The electronics of a small cart sit in a shallow steel tray under its deck. This piece closes the tray's left side and carries the user's panel.
- Datum: the rear end and lower edge. The rear end butts on the edge of a 6.35 mm steel plate that spans 182 to 188.35 mm from the cart's middle.
- The side runs 213 mm forward, then turns inward to meet a nose wall 150 from the middle.
- Floor and lid are 57.3 apart. The lid is joined to the top edge for good.
- A tyre turns 200 from the middle.
- Panel units, all centred 22.8 up: snap-in gauge, 56 x 28 cut-out, 108 forward; power button, 16.5 hole, 156 forward; charge socket, 24 hole, 192 forward, with M3 screws 9.5 to each side and 12 up or down on one diagonal.
- The screws must hold without loose nuts. Splashes occur.

One strip of 1.52 mm DC01 does it, laser-cut with its openings and bent once. It welds readily to the plate, lid and nose wall. Its outer face lies 187 mm from the middle, so the rear end lands within the thickness of the plate and keeps 13 mm from the tyre.

The bend has a 2 mm inside radius. The socket's hole starts 9 mm behind the front face, so it stays on flat metal.

The socket's screws sit 15.3 from its centre, only 3.3 from the edge of the 24 mm hole. A pressed-in M3 nut needs a 4.2 hole and would leave 1.2 mm of metal there. I tap M3 straight into the sheet instead. Three turns of thread are enough for a socket flange. The wall is powder-coated with the threads masked.

The part in build123d (millimetres):

```python
"""Left wall. x = 0 is the cart's middle and z = 0 the lower edge; forward is -y, and the rear end lies at y = -135."""

from build123d import *

THIN = 1.21
SHEET = 1.52
BEND_R = 2
TRAY_BOTTOM, FRAME_TOP = 199, 257.5
NOSE_W = 300
POD_W, POD_FRONT, TRAY_REAR = 374, -348, -135
WALL_Z = TRAY_BOTTOM + THIN
WALL_H = FRAME_TOP - WALL_Z
SOCKET_Y, POWER_Y, GAUGE_Y, PANEL_Z = -327, -291, -243, 223
SOCKET_HOLE, SOCKET_SCREWS, POWER_HOLE, GAUGE_CUT = 24, ((-9.5, 12), (9.5, -12)), 16.5, (56, 28)  # D-size XLR flange


def outline(points, plane=Plane.XY):
    """A sketch through corners (u, v) or (u, v, radius)."""
    with BuildSketch() as sketch:
        with BuildLine():
            Polyline(*[p[:2] for p in points], close=True)
        make_face()
        for u, v, radius in (p for p in points if len(p) == 3):
            fillet(sketch.vertices().sort_by_distance((u, v, 0))[0], radius)
    return plane * sketch.sketch


def strip_section(points, thickness, radius, plane=Plane.XY):
    """The section of a folded strip: one face runs through the points, and the metal lies to its left."""
    path = [Vector(*p) for p in points]
    ways = [(b - a).normalized() for a, b in zip(path, path[1:])]
    lefts = [Vector(-w.Y, w.X) for w in ways]
    near, far = [path[0]], [path[0] + lefts[0] * thickness]
    near_r, far_r = [()], [()]
    for corner, before, after in zip(path[1:], lefts, lefts[1:]):
        turns_left = before.cross(after).Z > 0
        near.append(corner)
        far.append(corner + (before + after) * (thickness / (1 + before.dot(after))))
        near_r.append((radius + thickness * turns_left,))
        far_r.append((radius + thickness * (not turns_left),))
    corners = [*zip(near, near_r), (path[-1], ()), (path[-1] + lefts[-1] * thickness, ()), *zip(far[::-1], far_r[::-1])]
    return outline([(p.X, p.Y, *r) for p, r in corners], plane)


left = True

with BuildPart() as p:
    extrude(strip_section([(NOSE_W / 2, POD_FRONT), (POD_W / 2, POD_FRONT), (POD_W / 2, TRAY_REAR)], SHEET, BEND_R), WALL_H, dir=(0, 0, 1))
    if left:
        with BuildSketch(Plane.YZ.offset(POD_W / 2)):
            with Locations((SOCKET_Y, PANEL_Z - WALL_Z)):
                Circle(SOCKET_HOLE / 2)
                with Locations(*SOCKET_SCREWS):
                    Circle(3 / 2)  # tapped M3
            with Locations((POWER_Y, PANEL_Z - WALL_Z)):
                Circle(POWER_HOLE / 2)
            with Locations((GAUGE_Y, PANEL_Z - WALL_Z)):
                Rectangle(*GAUGE_CUT)
        extrude(amount=-SHEET, mode=Mode.SUBTRACT)
    else:
        mirror(about=Plane.YZ, mode=Mode.REPLACE)

result = p.part
```
